An index plunger in a dividing head is pushed home by a coil spring. This part closes the outer end of the plunger's bore and backs the spring. Distances are from the flat seat on the frame.

- Frame: M16 × 1.5 thread, 10 mm deep, behind a round seat 23 mm in diameter.
- Spring: 11 mm outside, 29 mm free length, 19.6 N/mm.
- Plunger: 14 mm in diameter. Its end stands 17 mm inside the seat when home and 12.2 mm inside at the furthest point of its withdrawal.
- Spring force with the plunger home: 98 N. Withdrawn, it reaches about 190 N.
- The spring must not buckle or rub on the thread.
- To be fitted and removed with a common spanner.
- Coolant and chips outside, oil inside.
- Quantity: 600 a year.

The spring force fixes where the cap's floor must be. For 98 N the spring is squeezed by 98 / 19.6 = 5 mm, to 24 mm long. The plunger's end is 17 mm inside the seat, so the floor lies 7 mm outside it, within the hexagon.

The cap is turned from free-cutting hexagon bar, 19 mm across flats. The corners measure about 22 mm and fit the 23 mm seat. The head is 8.5 mm high, which leaves a floor 1.5 mm thick.

The bore is 11.4 mm, 0.2 mm clear of the spring on each side, and 16 mm deep, so most of the spring is held straight. The threaded end is 9 mm long and stops 3.2 mm short of the plunger at its furthest.

The thinnest wall is at the thread's run-out groove, 13.6 mm outside and 11.4 mm inside. It has 43 mm² of steel, so 190 N gives 4.4 MPa. Tightening loads it far more. At 20 N·m the thread pulls with about 20 / (0.2 × 0.016) = 6250 N, which gives 145 MPa, or about 160 MPa with the twist. Drawn free-cutting steel yields at about 375 MPa. A hard pull on the spanner, 50 N·m, would pass that, so the cap is tightened to 20 N·m and no more.

The part in OpenSCAD (millimetres):

```openscad
// Spring cap.

$fn = 96;

CAP_M = 16;
CAP_PITCH = 1.5;
CAP_L = 9;
CAP_AF = 19;
CAP_H = 8.5;
CAP_BORE = 11.4;
CAP_FLOOR = 7;

THREAD_CHAMFER = 1;
HEAD_CHAMFER = 1.5;
eps = 0.1;

// Diameter and width of the groove in which a thread runs out.
function relief(m, pitch) = [m - 1.6 * pitch, 2 * pitch];

// The half section of the turned piece, with the run-out groove at the shoulder.
module cap_section() {
    corners = CAP_AF / cos(30) + 0.1;
    groove = relief(CAP_M, CAP_PITCH);

    polygon([
        [CAP_BORE / 2, -CAP_L],
        [CAP_M / 2 - THREAD_CHAMFER, -CAP_L],
        [CAP_M / 2, -CAP_L + THREAD_CHAMFER],
        [CAP_M / 2, -groove[1]],
        [groove[0] / 2, -groove[1]],
        [groove[0] / 2, 0],
        [corners / 2, 0],
        [corners / 2, CAP_H - HEAD_CHAMFER],
        [corners / 2 - HEAD_CHAMFER, CAP_H],
        [0, CAP_H],
        [0, CAP_FLOOR],
        [CAP_BORE / 2, CAP_FLOOR]
    ]);
}

module cap() {
    intersection() {
        rotate_extrude() cap_section();
        linear_extrude(height = 2 * (CAP_L + eps), center = true)
            circle(d = CAP_AF / cos(30), $fn = 6);
    }
}

cap();
```
